- Job: swing a small antenna arm open through 138°, once in orbit, and hold it against its stop.
- Datum: the middle of the hinge pin, 2.5 mm across.
- The arm has a room for this part, 3.7 mm wide along the pin. Its roof lies 1.85 mm above the pin's axis and runs 6.2 mm along the arm.
- The fixed bracket has a wall from 2.3 to 4.3 mm behind the pin. A 0.7 mm hole goes through it, 1.5 mm above the axis and 1.5 mm to one side.
- Open, the arm points 48° above level.
- In bench tests the arm's weight asks 0.5 N mm there and 0.7 N mm when level.
- It may stay stowed for months, then works in vacuum at -20 °C.
- Twenty a year.

A torsion coil round the pin needs no space outside the hinge. I take 0.3 mm 301 spring wire, with 9.87 turns at 3.4 mm mean diameter in the open position. It is then 3.4 mm long. Stowing adds 0.4 turn, and it still fits the 3.7 mm room.

The rate is about 0.7 N mm per radian. A preload of 100° gives 1.2 N mm at the stop, over twice the arm's weight, and stowing raises it to 2.9 N mm. The program draws the spring with this preload already in it. So it must be wound 100° short of the drawn shape, with 9.59 turns at 3.5 mm mean diameter; wound as drawn, it would not press at the stop at all. The wire then sees 32 × 2.9 / (π × 0.3³) = 1,090 MPa, or nearly 1,200 at the coil's inside, which hard-drawn spring wire can hold.

Both legs are straight. The 4 mm one enters the wall's hole, and the 4.8 mm one presses on the arm's roof. Stowing winds the coil tighter, yet it stays clear of the pin.

The part in CadQuery (millimetres):

```python
"""Hinge spring, drawn in place with the arm open and 100° of preload in it. This is not its free shape: wind it with 9.59 turns at 3.5 mm mean diameter."""

import cadquery as cq

ROD_ANGLE = 48  # above level, open
WIRE_D, COIL_MEAN_R, COIL_PITCH = 0.3, 1.7, 0.31  # hinge spring
COIL_ANGLE = 10 * 360 - ROD_ANGLE
COIL_LENGTH = COIL_PITCH * COIL_ANGLE / 360
FIXED_LEG, MOVING_LEG = 4, 4.8


def spring_path():
    """The hinge spring's wire: in along x over the pin, round the coil, out along the open rod."""
    plane = cq.Plane(origin=(0, -COIL_LENGTH / 2, 0), xDir=(0, 0, 1), normal=(0, 1, 0))
    helix = cq.Wire.makeHelix(COIL_PITCH, COIL_LENGTH, COIL_MEAN_R)
    coil = helix.moved(cq.Location(plane)).Edges()[0]
    start, end = coil.positionAt(0), coil.positionAt(1)
    return [
        cq.Edge.makeLine(start - coil.tangentAt(0) * FIXED_LEG, start),
        coil,
        cq.Edge.makeLine(end, end + coil.tangentAt(1) * MOVING_LEG),
    ]


def sweep_wire(edge):
    plane = cq.Plane(origin=edge.positionAt(0), normal=edge.tangentAt(0))
    return cq.Workplane(plane).circle(WIRE_D / 2).sweep(edge, isFrenet=True)


fixed_leg, coil, moving_leg = [sweep_wire(edge) for edge in spring_path()]
spring = fixed_leg.union(coil).union(moving_leg)

result = spring
```
